The steered wheel fork of a tow tractor hangs from a slewing ring by this piece. Take the steering axis as centre and the floor as z 0.

The ring's outer race rests on it at z 452: outside diameter 326 mm, bore 262.1 mm, twelve M10 threads on a 300 mm circle, first at 15°. The screws come from below. Underneath, at z 434, one 30 mm fork plate is welded on, 70 mm to the left, and two 20 mm ribs, whose inner faces are 68 mm before and behind the axis. A motor 130 mm square passes upward through the middle and turns along.

The wheel carries 6 kN and brakes with 2.8 kN at the floor. Steering peaks at 250 Nm. End stops stand at radius 190 mm and end the swing at 95° to either side. Three proximity switches with 4 mm range look inward: one from radius 200 mm, straight ahead at mid-steering, and one on each side for full lock, its face 200 mm out and its middle 28 mm behind the axis. Stops and switches must be met by this part. 120 a year.

Braking tips the ring with 2.8 kN × 0.452 m = 1.27 kNm. Over twelve screws on a 300 mm circle, the most loaded one takes about 4 × 1,270 / (12 × 0.3) = 1.4 kN, which is little for an M10.

I laser-cut the piece from 20 mm S235. Welding the fork on will distort it, so the ring's seat is machined afterwards, down to 18 mm. The metal left inside forms a register of 262 mm diameter, 2 mm high, that centres the race. The bolt holes are made from the same zero.

The opening is 136 mm square, so the motor has 3 mm on each side, and its edges line up with the ribs.

A dog 40 mm wide reaches forward to radius 198 mm. It faces the front switch with a 2 mm gap, 1.2 mm where a corner passes, and meets the stops. The side switches see its end aslant, 3.7 mm away at the stops, which is too near the end of their range; they must be screwed in 1 mm further. At 250 Nm the stops push with 1.3 kN, which bends the dog by only 7 MPa at the disc's edge.

The model, in FreeCAD:

```python
"""Turntable. The outer ring lies on a faced seat, round a register; the motor passes the opening and doesn't touch it.
Drawn about the steering axis, with the underside, 434 above the floor, on z = 0; -y is forward and +x left."""

import math
import FreeCAD as App
import Part
from FreeCAD import Vector

THICK_T = 20
FACING = 2  # taken off a seat
RIB_Y = 68
TABLE_Z = 434
TABLE_D = 326
RING_RACE = 262
OUTER_BOLTS = 300
RING_COUNT = 12
RING_Z = TABLE_Z + THICK_T - FACING
DOG_R = 198
DOG_W = 40
CLEAR = {3: 3.4, 4: 4.5, 5: 5.5, 6: 6.6, 8: 9, 10: 11, 12: 13.5, 16: 17.5}


def sin(a):
    return math.sin(math.radians(a))


def cos(a):
    return math.cos(math.radians(a))


def polar(r, a):
    return Vector(r * cos(a), r * sin(a), 0)


def circle_of(d, count, first=0):
    return [polar(d / 2, first + 360 * k / count) for k in range(count)]


def upright_edges(shape):
    return [e for e in shape.Edges if e.BoundBox.ZLength > 1]


def holes(places, d):
    """Plain holes, right through."""
    return [Part.makeCylinder(d / 2, THICK_T + 2, p - Vector(0, 0, 1)) for p in places]


TABLE_JIG_HOLES = circle_of(220, 4)

table = Part.makeCylinder(TABLE_D / 2, RING_Z - TABLE_Z)
table = table.rotated(Vector(0, 0, 0), Vector(0, 0, 1), -90)  # the seam falls inside the dog

# dog for stops and switches
dog = Part.makeBox(DOG_W, DOG_R, RING_Z - TABLE_Z, Vector(-DOG_W / 2, -DOG_R, 0))
dog = dog.makeFillet(2, [e for e in upright_edges(dog) if e.CenterOfMass.y < -DOG_R / 2])

register = Part.makeCylinder(RING_RACE / 2, THICK_T)
table = table.multiFuse([dog, register]).removeSplitter()

opening = Part.makeBox(2 * RIB_Y, 2 * RIB_Y, THICK_T + 2, Vector(-RIB_Y, -RIB_Y, -1))
opening = opening.makeFillet(12, upright_edges(opening))
table = table.cut(opening)

table = table.cut(holes(circle_of(OUTER_BOLTS, RING_COUNT, 15), CLEAR[10]))
table = table.cut(holes(TABLE_JIG_HOLES, CLEAR[8]))

result = table.removeSplitter()
Part.show(result)
```
